This plate closes the top of a four-rotor spraying drone's body and works with a second plate 50 mm below it to hold the arms. Positions are from the body's centre, x across and y lengthwise.

- Covers a skirt 264 by 354 mm, its corners cut back 77 mm each way; the edge seal grips 1 to 2 mm sheet.
- Arm clamps on the four diagonals: M4 screws 119 and 145 mm out, each at 12.5 mm right, 0 and 22 mm left of the arm's line.
- Braces: M3 at (±86, ±54) and (±54, ±86).
- Canopy posts, clinched in 4.2 mm holes: (±113, ±45).
- Rubber dampers with 6 mm necks: (±56, ±29).
- Tool access to screws below at (±48, ±53), and hand access to four plugs 44 mm out on the diagonals and two smaller ones at (14, 0) and (0, −48).
- Leads rise through the plate up to 24 mm from the centre across and 58 mm lengthwise.
- Proof load: 225 N up at every rotor, 650 mm out, which pushes each corner inward with about 2.3 kN.
- 300 a year.

All four arms squeeze this plate toward its middle, so it must neither buckle nor yield. Over a corner face 109 mm wide, 2.3 kN gives an average of only 2,300 / (109 × 1.2) = 18 MPa in 1.2 mm sheet, but local peaks are far higher. I estimate the first local yielding at 260 N on a rotor and buckling at about 310 N on each, against the 225 N proof load. A load test should confirm both.

To keep that margin I leave the plate whole except for one hatch, 92 by 124 mm with cut corners, just large enough to reach the plugs and pass the leads. The board screws get their own 6 mm access holes instead of a wider hatch.

I choose 7075 because it is strong in thin sheet, and 1.2 mm suits the edge seal. The piece is flat, so a laser cuts the outline and every hole in one set-up, which holds the clamp, brace and canopy patterns true to each other. Hands and leads pass through the hatch, so its edge and the outline are deburred on both faces. It is anodised afterwards.

CAD program (CadQuery, mm):

```python
"""Top plate. The arms press on it from all four corners, so it is whole but for the hatch."""

import math

import cadquery as cq

AZIMUTHS = (225, 315, 45, 135)
CLEAR = {3: 3.4, 4: 4.5}  # clearance holes
TOP_T = 1.2
BODY_PLAN = [(55, 177), (132, 100)]  # one quarter, at the top plate
BODY_FILLET = 8
HATCH = [(30, 62), (46, 46)]  # opening of the top plate
STANDOFF_D = 4.2
CLAMP_SCREW_U = (119, 145)
HEAD_V = -12.5
PINCH_V = 22
BRACE_AT = 86
BRACE_SCREW = 54
ACCESS_D = 6  # over the board's screws
CANOPY_SCREW = (113, 45)
DAMPER_AT = (56, 29)
DAMPER_NECK = 6
BOARD_HOLE = (48, 53)


def both_sides(half):
    return [*half, *[(-x, y) for x, y in reversed(half)]]


def all_round(quarter):
    return both_sides([*[(x, -y) for x, y in quarter], *reversed(quarter)])


def four(x, y):
    return [(-x, -y), (x, -y), (x, y), (-x, y)]


def clamp_screws(vs):
    """Where the root clamps' screws stand in plan."""
    places = []
    for a in AZIMUTHS:
        c, s = math.cos(math.radians(a)), math.sin(math.radians(a))
        places += [(u * c - v * s, u * s + v * c) for u in CLAMP_SCREW_U for v in vs]
    return places


BRACE_SCREWS = four(BRACE_AT, BRACE_SCREW) + four(BRACE_SCREW, BRACE_AT)

plate = cq.Workplane("XY").polyline(all_round(BODY_PLAN)).close().extrude(TOP_T).edges("|Z").fillet(BODY_FILLET)
hatch = cq.Workplane("XY").polyline(all_round(HATCH)).close().extrude(TOP_T).edges("|Z").fillet(BODY_FILLET)
plate = plate.cut(hatch)

for d, places in ((CLEAR[4], clamp_screws((HEAD_V, 0, PINCH_V))), (CLEAR[3], BRACE_SCREWS), (STANDOFF_D, four(*CANOPY_SCREW)),
                  (DAMPER_NECK, four(*DAMPER_AT)), (ACCESS_D, four(*BOARD_HOLE))):
    holes = cq.Workplane("XY").pushPoints(places).circle(d / 2).extrude(TOP_T)
    plate = plate.cut(holes)

result = plate
```
